Background: in a weeder's carriage, two upright plates guide a mast that an electric cylinder lifts. This part ties the plates together at the rear and takes the cylinder's force.

Heights are from the carriage's foot.
- The upright plates are 15 mm thick and 110 mm apart inside, and end at height 500.
- A bracket 100 mm wide, with its underside at height 430, is welded to this part's rear. The cylinder hangs from it, its axis 36 mm behind this part. It pulls or pushes with 2.25 kN in work and 5 kN at its peak.
- A sheet guard covers the cylinder from height 100 to 500. Its M5 screws stand 65 mm either side of the middle, at heights 125, 300 and 475, and can't have nuts.
- Two per machine, 120 a year.

The cylinder hangs off-centre, so at its peak it bends this part with 5 kN × 36 mm = 180 N m. An 8 mm plate, 146 mm wide, would see about 115 MPa if it took that alone. Welded to both uprights along its sides, it sees less. S235 is enough, and the laser cuts outline and openings together.

The width leaves 3 mm over the uprights on each side, a ledge for the fillet weld. The height runs from 100 to 500, the same as the guard's.

Six holes are tapped M5 for the guard, since nuts can't be reached. A slot of 60 × 220 mm lies in the middle of its width. It ends 60 mm below the bracket, so the plate is whole where the force enters.

The model, in FreeCAD:

```python
"""Bridge. Drawn flat, with y as the height above the floor; the carriage's foot is at y = 1000."""

import FreeCAD as App
import Part
from FreeCAD import Vector

BRIDGE_W, BRIDGE_T = 146, 8
GUARD_LOW = 1100
GUARD_TOP = 1500
GUARD_SCREWS = [(x, z) for x in (-65, 65) for z in (1125, 1300, 1475)]


def circles(spots, d):
    """Holes through the bridge."""
    return [Part.makeCylinder(d / 2, BRIDGE_T, Vector(x, y, 0)) for x, y in spots]


def slot(y, length, width):
    """Upright slot through the bridge, centred at height y."""
    r = width / 2
    low, top = y - length / 2 + r, y + length / 2 - r
    edges = [
        Part.LineSegment(Vector(r, low, 0), Vector(r, top, 0)).toShape(),
        Part.Arc(Vector(r, top, 0), Vector(0, top + r, 0), Vector(-r, top, 0)).toShape(),
        Part.LineSegment(Vector(-r, top, 0), Vector(-r, low, 0)).toShape(),
        Part.Arc(Vector(-r, low, 0), Vector(0, low - r, 0), Vector(r, low, 0)).toShape(),
    ]
    return Part.Face(Part.Wire(edges)).extrude(Vector(0, 0, BRIDGE_T))


bridge = Part.makeBox(BRIDGE_W, GUARD_TOP - GUARD_LOW, BRIDGE_T, Vector(-BRIDGE_W / 2, GUARD_LOW, 0))
corners = [e for e in bridge.Edges if abs(e.Length - BRIDGE_T) < 1e-6]
bridge = bridge.makeFillet(3, corners)
bridge = bridge.cut([slot(1260, 220, 60)] + circles(GUARD_SCREWS, 5))

result = bridge
Part.show(result)
```
